Housing of a hand valve in the air line to one finger of an exercise glove. Datum: where the air line (x) crosses the turning axis (z).
- A 5 × 3 mm soft tube pushes on at each end, in line.
- Pressure runs from −70 to 110 kPa.
- A turning stem, 4.5 across, carries a bar 10 long and 1.6 wide with its underside at z 4.5. The bar lies along x when open and across it when shut, and the housing stops it at both.
- The handle's rim sweeps round at z 6.0.
- A clip on the stem, 7 across, has its upper face at z −4.5.
- A rubber liner, 5.8 long, needs a seat 6.5 across. Its key, 1.2 wide, reaches 3.85 from the axis toward +y.
- The valve hangs on its tubes, so it should be small.
- 50,000 a year.

At 50,000 a year the housing should come from the mould with barbs, stops and liner seat finished. Acetal suits it: stiff in thin sections, and slippery under the stem and clip.

The barrel is 10 mm across, which leaves about 1.75 mm of wall round the liner and 1.1 behind its key. A floor 1.2 mm thick carries the liner and gives the clip its face; the stem passes it with 0.2 mm of play.

Two teeth stand 1.5 mm up from the rim, in opposite quarters. The stem's bar swings between them and meets their sides after exactly a quarter turn, so no separate stop is needed. They end at z 5.9, just under the handle.

Each barb is 7 mm long with a 3.8 mm crest, which stretches the 3 mm tube bore by 27%. Core pins form the air bores, 1.5 mm at the tips and narrowing inward for draft. A short cone leads the liner in.

The model, in build123d:

```python
"""Valve body. The air runs along x. Two teeth on the barrel's rim stop the plug's lugs at open and shut."""

import math
from build123d import *

ON_FLOOR = (Align.CENTER, Align.CENTER, Align.MIN)


def rise(angle):
    return math.tan(math.radians(angle))


DRAFT = 1
BORE_DRAFT = 0.55
PLAY = 0.2
TUBE_D, TUBE_BORE, BARB_D, BARB_STEM, BARB_L, BARB_BORE = 5, 3, 3.8, 3.4, 7, 1.5
BARREL_D, BARREL_BORE, BARREL_HALF, BARREL_FLOOR, VALVE_HALF = 10, 6.5, 4.4, 1.2, 5.5
PLUG_D = 4.5
LUG_W = 1.6
LUG_H = 1.5
SEAL_KEY = 1.2
SEAL_Z = BARREL_FLOOR - BARREL_HALF


def turned(points):
    """The solid that an outline of (x, radius) sweeps round x."""
    with BuildPart() as body:
        with BuildSketch():
            with BuildLine():
                Polyline(points, close=True)
            make_face()
        revolve(axis=Axis.X)
    return body.part


def barb_outline(root, way=1):
    """(x, radius) along a barb for the 5 x 3 tube, from its root to its tip."""
    stem = BARB_STEM / 2
    return [(root + way * x, r) for x, r in ((0, stem), (3.5, stem), (3.5, BARB_D / 2), (BARB_L - 0.6, stem), (BARB_L, TUBE_BORE / 2 - 0.1))]


def barb(root, shoulder=TUBE_D):
    """A solid barb along +x, with a shoulder from the origin up to its root."""
    return turned([(0, 0), (0, shoulder / 2), (root, shoulder / 2), *barb_outline(root), (root + BARB_L, 0)])


def barb_bore(tip):
    """The drafted bore from the origin to a barb's tip, along +x."""
    return turned([(0, 0), (0, BARB_BORE / 2 - tip * rise(BORE_DRAFT)), (tip, BARB_BORE / 2), (tip, 0)])


def seal_outline(d, key):
    with BuildSketch() as outline:
        Circle(d / 2)
        with Locations((0, BARREL_BORE / 2)):
            Rectangle(key, key)
    return outline.sketch


with BuildPart() as body:
    for height in (BARREL_HALF + LUG_H, -BARREL_HALF):
        with BuildSketch():
            Circle(BARREL_D / 2)
        extrude(amount=height, taper=DRAFT)
    with PolarLocations(0, 2):
        add(barb(VALVE_HALF))
        add(barb_bore(VALVE_HALF + BARB_L), mode=Mode.SUBTRACT)
        with Locations((-LUG_W / 2, -LUG_W / 2, BARREL_HALF)):
            Box(BARREL_D, BARREL_D, LUG_H, align=Align.MIN, mode=Mode.SUBTRACT)
    extrude(Pos(0, 0, SEAL_Z) * seal_outline(BARREL_BORE - 0.06, SEAL_KEY + 0.1), BARREL_D, taper=-BORE_DRAFT, mode=Mode.SUBTRACT)
    Cylinder((PLUG_D + PLAY) / 2, 2 * BARREL_D, mode=Mode.SUBTRACT)
    with Locations((0, 0, BARREL_HALF - 0.6)):  # lead-in for the seal
        Cone(BARREL_BORE / 2, BARREL_BORE / 2 + 0.25, 0.6, align=ON_FLOOR, mode=Mode.SUBTRACT)
    with Locations((0, 0, BARREL_HALF)):
        Cone(BARREL_BORE / 2 + 0.25, BARREL_BORE / 2 + 0.3, LUG_H, align=ON_FLOOR, mode=Mode.SUBTRACT)

result = body.part
```
